The top cover of a server drive closes an air duct and is handled at every swap; 500,000 are made a year. With x from the centreline, y from the connector end and z from the mounting face, it rests at z 12.7 on a metal rim 68.6 by 99.4 mm, centred at y 50.2, around a duct 52.6 mm wide that is closed at y 97.4 and open at the connector end, and the drive may be at most 15 mm high there, coating included. Four countersunk M2 screws, with 90° heads 4.5 mm across, come down at x ±30.1, y 14 and 90.6, and the cover also takes a 50 by 80 mm label in its middle and a 6 by 10 mm seal over the screw at (30.1, 90.6), both 0.1 mm thick.

A flat cover with stepped holes suits die-casting in aluminium A380, powder coated against handling. It is 2 mm thick, which puts its top at z 14.7 and leaves 0.3 mm for the coat and casting scatter. The plate is 67.8 by 98.6 mm, so it stays 0.4 mm inside the rim all round and cannot overhang it.

A lip 0.8 mm deep and 1.2 mm wide drops into the duct along both sides and the closed end, with about 0.25 mm of play. It centres the cover across the duct before the screws go in. The connector end has no lip, so the outlet stays open.

The countersinks open to 5 mm, which sinks the 4.5 mm heads 0.25 mm below the surface, so the seal can lie over one of them. The label sits in a recess 0.15 mm deep, with 0.25 mm of margin around it, so that its edges do not catch. The seal's recess is as deep, but runs out into the cover's rounded side edge.

CAD program (OpenSCAD, mm):

```openscad
// Lid.

$fn = 96;

LENGTH = 100.2;
HEIGHT = 14.7;
MOUNT_YS = [14, 90.6];
CORE_DRAFT = 3;
STEP_DRAFT = 10;
FIT = 0.25;  // a side, between cast, moulded and routed pieces; it takes the coat too
BASE_W = 69.2;
FRONT_Y = 0.2;
CORNER_R = 3.5;
WALL = 1.3;
PANEL_DEPTH = 0.15;
CASE_X = 30.1;
CASE_HOLE = 2.6;
RIM_INSET = 0.3;
LID_Z = 12.7;
TROUGH_W = 55;
TROUGH_WALL = 1.2;
CHANNEL_R = 2.5;
LID_INSET = 0.7;
LID_R = 1.2;
LIP_H = 0.8;
HEAD_D = 4.5;
HEAD_SUNK = 0.25;
LABEL = [50, 80];
SEAL = [6, 10];
PAD_R = 1;
BASE_L = LENGTH - FRONT_Y;
MID_Y = (LENGTH + FRONT_Y) / 2;
TROUGH_L = BASE_L - 2 * (WALL + RIM_INSET);
CHANNEL_END = MID_Y + TROUGH_L / 2 - TROUGH_WALL;
CASE_SCREWS = [for (side = [-1, 1], y = MOUNT_YS) [side * CASE_X, y]];
eps = 0.01;

// A drafted block from z0 to z1, with its nominal size at z = 0; a positive taper narrows it upward.
module rounded(width, length, radius, z0, z1, taper, sharp_front = false) {
    r1 = radius - z0 * tan(taper);
    r2 = radius - z1 * tan(taper);
    hull()
        for (x = [-1, 1], y = [-1, 1])
            translate([x * (width / 2 - radius), y * (length / 2 - radius), z0])
                if (sharp_front && y < 0)
                    rotate(45)
                        cylinder(h = z1 - z0, r1 = r1 * sqrt(2), r2 = r2 * sqrt(2), $fn = 4);
                else
                    cylinder(h = z1 - z0, r1 = r1, r2 = r2);
}

// The room inside the lip, which runs out past the connector end so that the air's outlet stays open.
module channel(inset) {
    length = LENGTH + CHANNEL_R;
    translate([0, CHANNEL_END - inset - length / 2, LID_Z - LIP_H])
        rounded(TROUGH_W - 2 * (TROUGH_WALL + inset), length, CHANNEL_R - inset,
                -eps, LIP_H + 2 * eps, STEP_DRAFT);
}

// Cored holes for the case screws, which widen from z toward the cover's top.
module case_holes(z) {
    for (p = CASE_SCREWS)
        translate([p[0], p[1], z - eps])
            cylinder(h = HEIGHT - z + 2 * eps,
                     r1 = CASE_HOLE / 2 - eps * tan(CORE_DRAFT),
                     r2 = CASE_HOLE / 2 + (HEIGHT - z + eps) * tan(CORE_DRAFT));
}

module countersinks() {
    head_r = HEAD_D / 2 + HEAD_SUNK;
    for (p = CASE_SCREWS)
        translate([p[0], p[1], HEIGHT - head_r])
            cylinder(h = head_r + eps, r1 = 0, r2 = head_r + eps);
}

// Drafted plate with a rounded top edge
module plate() {
    width = BASE_W - 2 * LID_INSET;
    length = BASE_L - 2 * LID_INSET;
    radius = CORNER_R - LID_INSET;
    height = HEIGHT - LID_Z;
    arc_z = height - LID_R;
    arc_x = radius - arc_z * tan(CORE_DRAFT) - LID_R / cos(CORE_DRAFT);
    steps = 24;
    profile = concat(
        [[0, 0], [radius, 0]],
        [for (i = [0:steps])
            let (a = CORE_DRAFT + (90 - CORE_DRAFT) * i / steps)
            [arc_x + LID_R * cos(a), arc_z + LID_R * sin(a)]],
        [[0, height]]
    );
    translate([0, MID_Y, LID_Z])
        hull()
            for (x = [-1, 1], y = [-1, 1])
                translate([x * (width / 2 - radius), y * (length / 2 - radius), 0])
                    rotate_extrude()
                        polygon(profile);
}

// Lip, recesses for label and seal, and countersinks
lip_front = FRONT_Y + LID_INSET + WALL;
lip_end = CHANNEL_END - FIT;

module lip() {
    difference() {
        translate([0, (lip_front + lip_end) / 2, LID_Z])
            rounded(TROUGH_W - 2 * (TROUGH_WALL + FIT), lip_end - lip_front, CHANNEL_R - FIT,
                    -LIP_H, eps, -CORE_DRAFT, sharp_front = true);
        channel(FIT + TROUGH_WALL);
    }
}

module recess(size, position) {
    translate([position[0], position[1], HEIGHT - PANEL_DEPTH])
        rounded(size[0] + 2 * FIT, size[1] + 2 * FIT, PAD_R + FIT,
                0, PANEL_DEPTH + eps, -45);
}

module lid() {
    difference() {
        union() {
            plate();
            lip();
        }
        recess(LABEL, [0, MID_Y]);
        recess(SEAL, CASE_SCREWS[len(CASE_SCREWS) - 1]);
        countersinks();
        case_holes(LID_Z);
    }
}

lid();
```
